Hinge friction in a pair of binoculars comes from a disc spring, 16 mm across with an 8.2 mm bore, that must be held at 1.1 mm height against the front knuckle, where it pushes with about 600 N. Design the part that holds it and lets a fitter set the friction from the front. Behind the spring, 0.1 mm inside the knuckle's face, begins the hollow brass axle with an M8 × 0.75 inside thread, 11 mm deep. In front goes a decorative cap, 20 mm across, which rests on this part and is held to it by a central M2.5 screw reaching 6 mm in. The setting is locked with lacquer. One goes in each of 12,000 pairs a year.

A screw with a broad, flat head does both jobs: it sets the spring's height by turning, and it gives the cap a seat. It is turned from brass C360 bar, which cuts a clean fine thread.

The head is 16 mm across, to cover the spring, and 1.4 mm thick. A slot 1 mm wide and 0.6 mm deep across it takes a spanner. Under the head an 8 mm shoulder, 0.9 mm long, centres the spring, followed by a thread relief. The M8 × 0.75 thread ends 10.5 mm below the head, short of the bottom of the axle's thread.

The middle is tapped M2.5 to 6.9 mm from the front, enough for the cap's screw, and opens to 4 mm behind that. Even a section with the 4 mm bore and the 7 mm relief would carry 600 N at about 23 MPa.

The model, in OpenSCAD:

```openscad
// Tension screw. Through the disc spring it squeezes knuckles, washers and spacer tube against the axle's collar; its head bears on Z = 0.

$fn = 96;

TENSION_THREAD = [8, 0.75];
TENSION_L = 10.5;
TENSION_HEAD = 16;
TENSION_HEAD_T = 1.4;
TENSION_BORE = 4;
TENSION_TAP = 5.5;
DISC_T = 0.9;
CAP_SCREW = [2.5, 0.45];
NOTCH_W = 1;  // spanner slots
NOTCH_DEPTH = 0.6;
RELIEF = 1.3;  // thread reliefs
CHAMFER = 0.5;
eps = 0.01;

// The relief behind an outside thread.
function root(thread) = round(10 * (thread[0] - 1.4 * thread[1])) / 10;

// A round body from the [diameter, z] corners of its section.
module spun(outline) {
    rotate_extrude()
        polygon([for (p = outline) [p[0] / 2, p[1]]]);
}

// Spanner slots across a front face.
module notches(z, across) {
    translate([-(across + 2) / 2, -NOTCH_W / 2, z - eps])
        cube([across + 2, NOTCH_W, NOTCH_DEPTH + eps]);
}

module screw() {
    d = TENSION_THREAD[0];
    relief = root(TENSION_THREAD);

    difference() {
        spun([
            [CAP_SCREW[0], -TENSION_HEAD_T],
            [TENSION_HEAD, -TENSION_HEAD_T],
            [TENSION_HEAD, 0],
            [d, 0],
            [d, DISC_T],
            [relief, DISC_T],
            [relief, DISC_T + RELIEF],
            [d, DISC_T + RELIEF],
            [d, TENSION_L - CHAMFER],
            [d - 2 * CHAMFER, TENSION_L],
            [TENSION_BORE, TENSION_L],
            [TENSION_BORE, TENSION_TAP],
            [CAP_SCREW[0], TENSION_TAP]
        ]);
        notches(-TENSION_HEAD_T, TENSION_HEAD);
    }
}

screw();
```
